- The body cover of a building-kit off-road vehicle. It gives the toy its face and also ties the nose links to the rear beams.
- Datum: the rear pin; x to the rear, z up from the beam tops that it rests on.
- Tube pins, 7.88 mm over their ribs, stand up at y 0: at x -70 and -60 they are 4.7 mm high, the one at x 0 is 6.5 mm high.
- Two beams at y 25 to 35 on each side end near x 0. Their corners stand 2 mm above z 0, and from there they fall away to the rear at 50 degrees.
- Load: up to 16 N lengthwise between the pins, when a hand presses the vehicle.
- Spare 7.7 mm holes on the 10 mm grid are wanted for a child's own additions.
- Pushed on and pulled off by hand, indoors. 30,000 a year.

A cover that also works as a tie needs a straight path between its pins. I put a row of bosses along the middle, all standing at z 0, under a curved crown. Seven holes lie on this spine: three take the pins and four are spare. Each wing has one more.

The shell is moulded in ABS with a 1.5 mm wall, which thins to 1.4 mm on the nose's flanks and 1.3 mm on the wings'. Neighbouring holes share one long boss, which avoids thin gaps of steel between them. The holes are 7.7 mm with a small lead-in at the foot, and widen above the gripping length so that they release from the mould.

In plan it is narrow at the nose and spreads behind the rear pin. At x 0 it is still inside the side beams, so their raised corners stay clear. The wings spread only where those beams fall away.

Edges between crown and flanks are rounded at 4 mm outside and less inside, which keeps the wall even. Four pairs of windows are styling.

The part in build123d (millimetres):

```python
"""Shell."""

from functools import cache
from math import radians, tan
from build123d import *

PITCH = 10.0
DRAFT = 0.75
BORE = 7.7
GRIP = 2.8  # up to twice this height over its foot a hole has no draft, so that it grips
LEAD = 0.3
SHELL_WALL, SHELL_BOSS, SHELL_BLEND = 1.5, 10.0, 4.0
SHELL_CROWN = [(-90, 1.9), (-50, 7.2), (-20, 9.5), (0, 8.0), (18, 4.6), (50, -3.1)]
SHELL_FLANKS = [(17.2, 0.10, 0.75), (22.3, 0.4, 0.85)]  # nose and wing: height at the origin, rise along x, fall along y
SHELL_OUTLINE = [(-75.2, 5.7), (-12, 18.4), (3.5, 25.2), (31.2, 39.6), (35.3, 35.6), (35.3, 27.6), (15.1, 9.8)]
SHELL_WINDOWS = [
    [(-46.3, 7.9), (-16.4, 8.3), (-14.2, 16.1), (-19.3, 15.1), (-21.7, 11.2), (-46, 9.1)],
    [(-11, 11), (-6.6, 14.1), (-5.8, 16.5), (3.6, 20.7), (8.4, 24.5), (7.6, 25.4), (-9.5, 17.3)],
    [(-6.2, 9.7), (11.8, 11.4), (17.6, 16.3), (0.8, 14.5)],
    [(5, 17.6), (20.3, 19), (27, 25), (25, 27), (17.6, 21.7), (9.4, 20.7)],
]
SHELL_BOSSES = [(-70, -60, -50), (-30,), (-10, 0, 10)]  # spine holes, by the boss that they share
SHELL_TIP_HOLE, SHELL_TIP_FOOT = (30, 30), -1.5
SHELL_HOLES = [*[(x, 0, 0) for xs in SHELL_BOSSES for x in xs], *[(SHELL_TIP_HOLE[0], s * SHELL_TIP_HOLE[1], SHELL_TIP_FOOT) for s in (1, -1)]]
SHELL_NOSE_NOTCH = -72.6  # ahead of it the first boss is left open


def lean(height, angle=DRAFT):
    return height * tan(radians(angle))


def turned(points):
    """A body of revolution about z, from (radius, z) points."""
    with BuildPart() as body:
        with BuildSketch(Plane.XZ):
            Polygon(*points, align=None)
        revolve(axis=Axis.Z)
    return body.part


def slab(xs, ys, z0, z1, taper=0.0):
    """A rectangular rib or pocket that narrows from z0 toward z1."""
    with BuildPart() as body:
        with BuildSketch(Plane.XY.offset(z0)):
            with Locations((sum(xs) / 2, sum(ys) / 2)):
                Rectangle(abs(xs[1] - xs[0]), abs(ys[1] - ys[0]))
        extrude(amount=z1 - z0, taper=taper)
    return body.part


def post(d, z0, z1):
    """A round boss or cored hole with draft, d across at z0."""
    return turned([(0, z0), (d / 2, z0), (d / 2 - lean(abs(z1 - z0)), z1), (0, z1)])


@cache
def boss_hole():
    """A grid hole up through a boss whose foot is at z = 0."""
    r, high = BORE / 2, 1.5 * PITCH
    return turned([(0, 0), (r + 0.2, 0), (r, LEAD), (r, 2 * GRIP), (r + lean(high - 2 * GRIP), high), (0, high)])


def shell_form(drop):
    """All that lies under the shell's crown and flanks, when they are lowered by drop."""
    (x0, z0), (x1, z1), deep, wide = SHELL_CROWN[0], SHELL_CROWN[-1], -50, 55
    with BuildPart() as above_flanks:
        with Locations((0, wide, 0)):
            Box(6 * wide, 2 * wide, 4 * wide)
        for height, rise, fall in SHELL_FLANKS:
            split(bisect_by=Plane((0, 0, height - 1.2 * drop), z_dir=(-rise, fall, 1)), keep=Keep.TOP)
        fillet(above_flanks.edges().filter_by(lambda e: 1 < e.center().Y < 2 * wide - 1 and abs(e.center().X) < wide and e.center().Z < wide), 2 * SHELL_BLEND + drop)
    with BuildPart() as form:
        with BuildSketch(Plane.XZ):
            with BuildLine():
                Spline(*[(x, z - drop) for x, z in SHELL_CROWN])
                Polyline((x1, z1 - drop), (x1, deep), (x0, deep), (x0, z0 - drop))
            make_face()
        extrude(amount=wide, both=True)
        add(above_flanks.part, mode=Mode.SUBTRACT)
        add(above_flanks.part.mirror(Plane.XZ), mode=Mode.SUBTRACT)
        crown = form.faces().filter_by(GeomType.EXTRUSION)[0]
        fillet(crown.edges().filter_by(lambda e: x0 + 1 < e.center().X < x1 - 0.5 and abs(e.center().Y) < wide - 1), SHELL_BLEND - drop)
    return form.part


high = SHELL_CROWN[2][1] + 2
with BuildPart() as bosses:
    with BuildSketch():
        for xs in SHELL_BOSSES:
            with Locations((sum(xs) / len(xs), 0)):
                if len(xs) > 1:
                    SlotCenterToCenter(xs[-1] - xs[0], SHELL_BOSS - 0.2)
                else:
                    Circle(SHELL_BOSS / 2 - 0.1)
    extrude(amount=high, taper=-DRAFT)
    with Locations(*[(SHELL_TIP_HOLE[0], s * SHELL_TIP_HOLE[1]) for s in (1, -1)]):
        add(post(SHELL_BOSS, high / 2, SHELL_TIP_FOOT))
    add(slab((SHELL_CROWN[0][0], SHELL_NOSE_NOTCH), (-PITCH, PITCH), 0, high, DRAFT), mode=Mode.SUBTRACT)
with BuildPart() as room:
    add(shell_form(SHELL_WALL))
    add(bosses.part, mode=Mode.SUBTRACT)
with BuildPart() as part:
    with BuildSketch(Plane.XY.offset(-high)) as plan:
        Polygon(*[(x, -y) for x, y in SHELL_OUTLINE], *SHELL_OUTLINE[::-1], align=None)
        fillet(plan.vertices(), 1)
        for window in SHELL_WINDOWS:
            with BuildSketch(mode=Mode.SUBTRACT) as opening:
                Polygon(*window, align=None)
                fillet(opening.vertices(), 0.25)
                mirror(about=Plane.XZ)
    extrude(amount=2 * high)
    add(shell_form(0), mode=Mode.INTERSECT)
    add(room.part, mode=Mode.SUBTRACT)
    with Locations(*SHELL_HOLES):
        add(boss_hole(), mode=Mode.SUBTRACT)

result = part.part
```
